A control board in an aircraft's motor pod needs a cover against spray. It stands on a flat aluminium tray, with sealant under its rim. The datum is the board's centre at the tray's top; +x points to the pod's open mouth.

- Board: 90 × 30 mm, top face 7.1 mm up. Leave 8 mm free above it.
- Three M8 panel sockets face upward at (21, 0), (38, 8) and (38, −8), in 8.4 mm holes through a 2 mm wall. Their angled plugs stand 21.5 mm high and lift 6 mm to come off, under an arm 69 mm above the tray.
- The pod's own leads enter from −x through a grommet for a 13 mm hole in a 2 mm wall.
- Up to x = 41, neighbours leave y from −20 to 19.5. From there to x = 53 a live motor terminal juts out 13 mm above the tray, at y = 22.5 and beyond.

It sits beside power electronics, so it must not feed a fire. It is fixed from below the tray. 600 a year.

I mould it in flame-retardant PC-ABS with a 2 mm wall, which suits both sockets and grommet. At 600 a year a small tool pays, and every hood seals alike.

The height changes in one step. Over most of the board the roof is 18.5 mm up, which leaves 9.4 mm above the board. Toward the mouth it rises to 37.5 mm, where a hand reaches the three sockets. Plug and lift need 27.5 mm more, or 65 in all, under the arm's 69.

The step also gives an upright wall facing back, and the 13 mm lead hole goes there. It lies across the mould's opening direction, so a slide forms it. The walls have 0.6° of draft, and the roof edges are rounded.

The body is 35.5 mm wide and clears its neighbours. Three bosses for melted-in M3 inserts straddle the outside of the walls, so the board keeps the whole inside.

The part in CadQuery (millimetres):

```python
"""Board hood. Low at the back, where the leads of its own pod come in; its sockets stand at the bay's mouth.

The board's centre is at (-18, -10) here, and z = 0 is the tray's top.
"""

import math
import cadquery as cq

CABLE_HOLE = 13
POD_BOARD_AT = (-18, -10)
HOOD, HOOD_WALL, HOOD_STEP, HOOD_BOSS, HOOD_DRAFT, HOOD_ROUND = (96, 35.5, 18.5), 2, (38, 37.5), (8, 9), 0.6, 2.6
HOOD_SCREWS, HOOD_SOCKETS = [(-69, -10), (33, -21), (28, 10.5)], {"trunk": (3, -10), "light": (20, -2), "latch": (20, -18)}
M8_HOLE = 8.4
INSERT_HOLE = 4


def tan(angle):
    return math.tan(math.radians(angle))


HOOD_FRONT, HOOD_INLET_Z = POD_BOARD_AT[0] + HOOD[0] / 2, HOOD[2] + 9
HOOD_INLET = (HOOD_FRONT - HOOD_STEP[0] + HOOD_INLET_Z * tan(HOOD_DRAFT), POD_BOARD_AT[1], HOOD_INLET_Z)


def hood_block(front, long, high, inset):
    outline = (
        cq.Sketch()
        .rect(long - 2 * inset, HOOD[1] - 2 * inset)
        .vertices()
        .fillet(2 * HOOD_WALL - inset)
        .reset()
    )
    return (
        cq.Workplane("XY")
        .placeSketch(outline)
        .extrude(high - inset, taper=HOOD_DRAFT)
        .edges(">Z")
        .fillet(HOOD_ROUND - inset)
        .translate((front - long / 2, POD_BOARD_AT[1], 0))
    )


def hood_body(inset):
    low = hood_block(HOOD_FRONT - HOOD_STEP[0] / 2, HOOD[0] - HOOD_STEP[0] / 2, HOOD[2], inset)
    return low.union(hood_block(HOOD_FRONT, *HOOD_STEP, inset))


inlet = cq.Workplane("YZ", origin=HOOD_INLET).circle(CABLE_HOLE / 2).extrude(2 * HOOD_WALL, both=True)

result = (
    hood_body(0)
    .pushPoints(HOOD_SCREWS)
    .circle(HOOD_BOSS[0] / 2)
    .extrude(HOOD_BOSS[1], taper=HOOD_DRAFT)
    .pushPoints(HOOD_SCREWS)
    .circle(INSERT_HOLE / 2)
    .cutBlind(HOOD_BOSS[1], taper=HOOD_DRAFT)  # for M3 heat-set inserts
    .cut(hood_body(HOOD_WALL))
    .copyWorkplane(cq.Workplane("XY", origin=(0, 0, HOOD_STEP[1])))
    .pushPoints(list(HOOD_SOCKETS.values()))
    .hole(M8_HOLE, HOOD_WALL)
    .cut(inlet)
)
```
